This is the middle body section of an 80 mm servo motor. It holds the stator core and joins the two end castings. Datum: front face and shaft axis, z rearward, y up; 70 mm long. 30,000 a year.

- Each end takes a spigot of 74.94 x 2.8 mm, with an O-ring 75 x 1 round its root.
- Core: 75.09 mm across, z 9.5 to 54.5, entering from the front; stop it at the rear and hold 8.4 N m, also hot.
- Board: 71 mm ring at z 60.4 to 62, clocked by a 4 mm tab reaching radius 37 at 240°.
- M4 tie screws pass at (-22, 36), (-36, -22), (22, -36), (36, 22).
- Top, z 64.5: flush socket 30.9 x 4.9 x 6 deep, centred on x 2.8, with a 6.4 mm wide, 1 mm rim to x 18.9. Its earth lug needs bare metal at y 36.8 and an M3 thread at x -15.8.
- Plug screws: M2 at x ±11, z 57.5; sealed.
- Clear 10 mm screw heads at (±31.8, ±31.8); stay within 80 mm square.

The section is the same from end to end, so I extrude it in 6063-T6 with the scallops, the four 4.5 mm tie holes and the tab groove already in it. Only the ends, the bores and the top need cutting.

The extruded bore is 72 mm. Boring it to 75 from the front leaves a land at z 54.5 that stops the core. The groove survives in that land, 4.3 mm wide, and clocks the board. The core is 0.09 mm oversize, and about 0.04 mm is left when hot. Even that gives roughly 2 MPa of pressure over the core, good for more than 100 N m at a friction of 0.15.

The section is 79.6 mm square, with 2.3 mm of wall left at the flats and 1.55 mm outside the tie holes. The scallops clear the mounting screws' heads by 0.5 mm. The earth screw gets about 4.5 mm of thread below its ledge. The M2 holes stop about 1 mm short of the bore, so they need no seal.

The model, in build123d:

```python
"""Stator frame."""

import math
from build123d import *

FRAME_AT = 15
BRACKET_AT = 85
FRAME_L = BRACKET_AT - FRAME_AT
SIDE, FLAT_W, SCALLOP_R, EDGE_R = 80, 52, 7, 2
SCREW_OFFSET, SCREW_RISE = 22, 36
LEAD_IN = 0.3
BORE_D = 75
GLAND_D = 76.6
GLAND_L = 1.3
FRAME_INSET = 0.2
FRAME_TOP = SIDE / 2 - FRAME_INSET
FRAME_TIE_HOLE = 4.5  # M4, ISO 273 medium: these holes stay as extruded
SOCKET_AT, WINDOW, WINDOW_X, WINDOW_SEAT, WINDOW_SEAT_H, WINDOW_R = 79.5, (31, 5), 2.8, (38, 6.6), 1, 1.6
WINDOW_DEPTH, LEDGE_W, LEDGE_H, EARTH_X = 9, 8, 3, -15.8  # the earth contact is screwed to a bare ledge beside the window
LEDGE_X = (LEDGE_W - WINDOW_SEAT[0]) / 2
LAND_D, LAND_END, RELIEF = 72, 81.8, 0.25  # the core stops on this land
TAB_W, TAB_R, TAB_PLAY, TAB_ANGLE = 4, 37, 0.15, 240  # the connection board's tab clocks the stator in a groove of the land
PLUG_SCREW_AT, PLUG_SCREW_SPAN, PLUG_SCREW_SINK = 72.5, 22, 2.4
PLUG_TAP, PLUG_DRILL = 3.6, 4.55  # blind
STACK_AT = 24.5
STACK_L = 45


def pinwheel(x, y):
    return [(x, y), (-y, x), (-x, -y), (y, -x)]


def lean(depth, draft):
    return depth * math.tan(math.radians(draft))


TIE_SPOTS = pinwheel(-SCREW_OFFSET, SCREW_RISE)


def half_section(*points):
    """A sketch to revolve about z, through (radius, z) or (radius, z, fillet)."""
    with BuildSketch(Plane.XZ) as sketch:
        Polygon(*[p[:2] for p in points], align=None)
        for r, z, radius in (p for p in points if len(p) == 3):
            fillet(sketch.vertices().sort_by_distance((r, z, 0))[0], radius)
    return sketch.sketch


def body_outline(inset=0.0, z=0.0):
    """The scalloped square, smaller by inset all round."""
    side, flat = SIDE - 2 * inset, FLAT_W - 2 * inset
    with BuildSketch(Plane.XY.offset(z)) as sketch:
        Rectangle(side, flat)
        Rectangle(flat, side)
        corners = sketch.vertices().sort_by_distance((0, 0, 0))
        fillet(corners[:4], SCALLOP_R + inset)
        fillet(sketch.vertices().sort_by_distance((0, 0, 0))[-8:], EDGE_R - inset)
    return sketch.sketch


def gland(z, way):
    """The mouth of a body bore, from the face at z inward: lead-in, O-ring seat and shoulder."""
    r, lip = GLAND_D / 2, 0.15
    return [(r + lip, z), (r, z + way * LEAD_IN), (r, z + way * GLAND_L), (BORE_D / 2, z + way * GLAND_L)]


def tapped_hole(d, core, thread, drilled):
    """A blind tapped hole down from z = 0, ending in the drill's point."""
    with BuildPart() as hole:
        revolve(half_section((0, 0), (d / 2, 0), (d / 2, -thread), (core / 2, -thread),
                             (core / 2, lean(core / 2, 20) - drilled), (0, -drilled)), Axis.Z)
    return hole.part


def frame_void():
    """The extrusion's bore, with the groove for the connection board's tab."""
    with BuildSketch() as sketch:
        Circle(LAND_D / 2)
        with PolarLocations(TAB_R + TAB_PLAY - 2, 1, TAB_ANGLE):
            RectangleRounded(4, TAB_W + 2 * TAB_PLAY, 0.5)
    return sketch.sketch


def frame_section():
    with BuildSketch() as sketch:
        add(body_outline(FRAME_INSET))
        add(frame_void(), mode=Mode.SUBTRACT)
        with Locations(*TIE_SPOTS):
            Circle(FRAME_TIE_HOLE / 2, mode=Mode.SUBTRACT)
    return sketch.sketch


def stator_seat():
    """The frame's bore from the front: O-ring seat, lead-in, shrink fit, and a relief at the core's stop."""
    r, stop = BORE_D / 2, STACK_AT + STACK_L - FRAME_AT
    return [*gland(0, 1)[:-1], (r + RELIEF, GLAND_L), (r, GLAND_L + 0.4), (r, stop - 1.2), (r + RELIEF, stop - 0.5), (r + RELIEF, stop)]


def bracket_seat():
    return [*gland(FRAME_L, -1), (BORE_D / 2, LAND_END - FRAME_AT)]


top = Plane((0, FRAME_TOP, SOCKET_AT - FRAME_AT), x_dir=(1, 0, 0), z_dir=(0, 1, 0))
with BuildPart() as part:
    extrude(frame_section(), FRAME_L)
    for seat in (stator_seat(), bracket_seat()):
        revolve(half_section((0, seat[0][1]), *seat, (0, seat[-1][1])), Axis.Z, mode=Mode.SUBTRACT)
    for x, size, depth in ((0, WINDOW_SEAT, WINDOW_SEAT_H), (LEDGE_X, (LEDGE_W, WINDOW_SEAT[1]), LEDGE_H), (WINDOW_X, WINDOW, WINDOW_DEPTH)):
        with BuildSketch(top):
            with Locations((x, 0)):
                RectangleRounded(*size, WINDOW_R)
        extrude(amount=-depth, mode=Mode.SUBTRACT)
    with Locations(top * Pos(EARTH_X, 0)):
        Hole(3 / 2, WINDOW_DEPTH)
    with Locations(top * Pos(0, SOCKET_AT - PLUG_SCREW_AT)), GridLocations(PLUG_SCREW_SPAN, 0, 2, 1):  # M2, for the power plug's screws
        add(tapped_hole(2, 1.6, PLUG_TAP, PLUG_DRILL), mode=Mode.SUBTRACT)
        CounterSinkHole(2 / 2, PLUG_SCREW_SINK / 2, 1, counter_sink_angle=90)

result = part.part
```
